This rotating ring joins a machine's dial to the turret of an indexer and closes the oil space beneath it. Heights are from the machine bed: the turret offers a 122 mm pilot from 126 to 134, six M8 clearance holes on a 140 mm circle (every 45 degrees from 0, except 90 and 270) and a slot for a 6 mm dowel at 67.5 degrees; the dial needs a seat at 150, a 120 h6 spigot to 160 and six M8 on a 150 mm circle from 30 degrees; a 170 x 200 x 12 seal runs on the outside from 133 to 145, and an 85 x 110 x 12 seal closes on a fixed 85 mm post. It carries 6,870 N sideways at the spigot, 3,430 N down and 250 N m, in dust, 400 a year.

Two seals and two precise seats share one axis, so the part is turned from hollow C45 bar and ground: underside first, then dial seat, spigot and seal track true to it. C45 takes induction hardening, which the 170 mm track needs against a lip in dust.

All threads are blind. The dial's holes stop 4 mm above the underside and the turret's 6 mm below the dial seat, so no oil can climb through. They lie at different angles and miss each other.

The post seal sits in a 110 mm bore against a shoulder at height 147. Above it the bore narrows to 86 mm, leaving 0.5 mm round the post to keep coarse dirt off the lip. The lower outside edge tapers over 4 mm, so the table enters its large seal without turning the lip. The pilot carries the side load; the screws carry torque by friction.

CAD program (CadQuery, mm):

```python
"""Table."""

import math
import cadquery as cq

STOPS = 8
STEP = 360 / STOPS
THREADS = {4: (0.7, 3.3), 5: (0.8, 4.2), 6: (1, 5), 8: (1.25, 6.8), 10: (1.5, 8.5)}  # pitch, tap drill
POST_SEAL = (85, 110, 12)
TABLE_D, TABLE_Z, SPIGOT_D, SPIGOT_Z, DIAL_PCD, DIAL_TAP = 170, 150, 120, 160, 150, (8, 16)  # dial seat, spigot 120 h6
TABLE_Z0, TABLE_BORE, SEAL_Z = 126, 86, 147
NOSE, NOSE_L = 3, 4  # lead-in of a seal's track: off the diameter, and its length
PILOT_D = 122
PILOT_Z = 134
JOINT_PCD = 140
JOINT_TAP = (8, 14)
DOWEL_D = 6
DOWEL_L = 14
DOWEL_OUT = 6
TABLE_OUT = [(SPIGOT_D, SPIGOT_Z, 0.5), (SPIGOT_D, TABLE_Z), (TABLE_D, TABLE_Z, 0.5), (TABLE_D, TABLE_Z0 + NOSE_L), (TABLE_D - NOSE, TABLE_Z0)]
TABLE_IN = [(PILOT_D, TABLE_Z0, 0.8), (PILOT_D, PILOT_Z + 0.5), (POST_SEAL[1], PILOT_Z + 0.5, 1), (POST_SEAL[1], SEAL_Z),
            (TABLE_BORE, SEAL_Z), (TABLE_BORE, SPIGOT_Z)]


def circle(pcd, count, start=0):
    angles = [math.radians(start + i * 360 / count) for i in range(count)]
    return [(pcd / 2 * math.cos(a), pcd / 2 * math.sin(a)) for a in angles]


DIAL_HOLES = circle(DIAL_PCD, 6, 30)
JOINT_HOLES = [p for p in circle(JOINT_PCD, STOPS) if abs(p[0]) > 1]  # every 45 degrees, but not under the dial's holes
DOWEL_ANGLE = 1.5 * STEP
TABLE_DOWEL = circle(JOINT_PCD, 1, DOWEL_ANGLE)


def turned(rows):
    part = (
        cq.Workplane("XZ")
        .polyline([(row[0] / 2, row[1]) for row in rows])
        .close()
        .revolve(360, (0, 0, 0), (0, 1, 0))
    )
    for d, z, size in (row for row in rows if len(row) == 3):
        part = (
            part.edges("%CIRCLE")
            .filter(lambda e: abs(e.radius() - d / 2) < 0.01 and abs(e.Center().z - z) < 0.01)
            .chamfer(size)
        )
    return part


def drilled(d, depth):
    """Depth of the tap drill: three pitches past the thread."""
    return math.ceil(depth + 3 * THREADS[d][0])


def tapped(part, plane, points, d, depth):
    return (
        part.copyWorkplane(cq.Workplane(plane))
        .pushPoints(points)
        .cboreHole(THREADS[d][1], d, depth, drilled(d, depth))
    )


top = cq.Plane(origin=(0, 0, TABLE_Z), xDir=(1, 0, 0), normal=(0, 0, 1))
underside = cq.Plane(origin=(0, 0, TABLE_Z0), xDir=(1, 0, 0), normal=(0, 0, -1))

table = turned(TABLE_OUT + TABLE_IN)
table = tapped(table, top, DIAL_HOLES, *DIAL_TAP)
table = tapped(table, underside, JOINT_HOLES, *JOINT_TAP)
table = table.cut(
    cq.Workplane("XY", origin=(0, 0, TABLE_Z0))
    .pushPoints(TABLE_DOWEL)
    .circle(DOWEL_D / 2)
    .extrude(DOWEL_L - DOWEL_OUT + 0.5)
)

result = table
```
